- Carries the stator and both shaft bushes of a flooded boat motor; 240 a year.
- Datum: the face of the nose that holds it, z aft, in mm.
- Nose: locating bore 20.3 across, forward of the face; three M3 screws on radius 15, at 0, 180 and 270 degrees.
- Weed grille: 1 thick, from z 0 to 1, with a hole of 44.5 round this part.
- Stator: bore 17, from z 10 to 40, with windings 3 beyond each end, outside a circle of 21.
- Rotor ring: 44 outside, starts at z 7 and turns at 7,200 rpm.
- Bushes: 8 outside, bodies 9 long, flanges 12 across; their seats lie at z -3 and 41.
- Three leads of 4 mm leave forward on radius 14.5, at 66, 90 and 114 degrees.
- Torque 1.5 N m at peak; thrust up to about 70 N either way. Heat must reach the water.
- Fresh water with silt.

Both bushes must share one axis with the stator, so this is a turned part with a single 8 mm bore right through. Aluminium 6061 leads the windings' heat into the water, and hard anodising protects it.

The tube is 16.96 mm across, which leaves a thin glue gap in the stator. Peak torque shears that joint at only 1,500 / (8.5 x 1,602) = 0.11 MPa. A 20 mm shoulder stops the stator at z 10. The same diameter returns in front as a 3 mm pilot, which centres the part in the nose.

The flange is 44 mm across, flush with the rotor, and 6 thick, so 1 mm stays free to the turning ring. Its three M3 threads carry 1.5 / (3 x 0.015) = 33 N each. The lead holes are 4.5 mm. Chamfers of 0.4 mm at both ends of the bore let the bushes start straight.

The part in CadQuery (millimetres):

```python
"""Stator base. z runs aft from the weed grille's aft face, 1 mm aft of the nose's face: add 1 for the brief's z."""

import math
import cadquery as cq

GLUE_PLAY = 0.04
MOTOR_D = 44
STATOR_BORE = 17
STATOR_L = 30
GRILLE_T = 1
BASE_T, BASE_PILOT_D, BASE_PILOT_L, STATOR_Z = 6, 20, 3, 9
BASE_Z0, BASE_Z1 = -GRILLE_T - BASE_PILOT_L, STATOR_Z + STATOR_L + 1
BUSH_D = 8
BASE_SCREWS = [(15, 0), (-15, 0), (0, -15)]
LEAD_HOLE = 4.5
LEAD_R = 14.5
LEAD_SPREAD = 24


def polar(r, count, start=0):
    return [(r * math.cos(a), r * math.sin(a)) for a in (math.radians(start + 360 * k / count) for k in range(count))]


LEADS = [polar(LEAD_R, 1, 90 + k * LEAD_SPREAD)[0] for k in (-1, 0, 1)]

tube_d, face = STATOR_BORE - GLUE_PLAY, BASE_T - GRILLE_T
pilot = cq.Workplane("XY", origin=(0, 0, BASE_Z0)).circle(BASE_PILOT_D / 2).extrude(STATOR_Z - BASE_Z0)
tube = cq.Workplane("XY", origin=(0, 0, BASE_Z0)).circle(tube_d / 2).extrude(BASE_Z1 - BASE_Z0)
flange = cq.Workplane("XY", origin=(0, 0, -GRILLE_T)).circle(MOTOR_D / 2).extrude(BASE_T)

base = pilot.union(tube).union(flange)
base = base.faces(">Z").workplane(origin=(0, 0, BASE_Z1)).hole(BUSH_D)
base = base.faces("<Z or >Z").edges().chamfer(0.4)
base = (
    base.copyWorkplane(cq.Workplane("XY", origin=(0, 0, face)))
    .pushPoints(BASE_SCREWS)
    .hole(3)
    .pushPoints(LEADS)
    .hole(LEAD_HOLE)
)

result = base
```
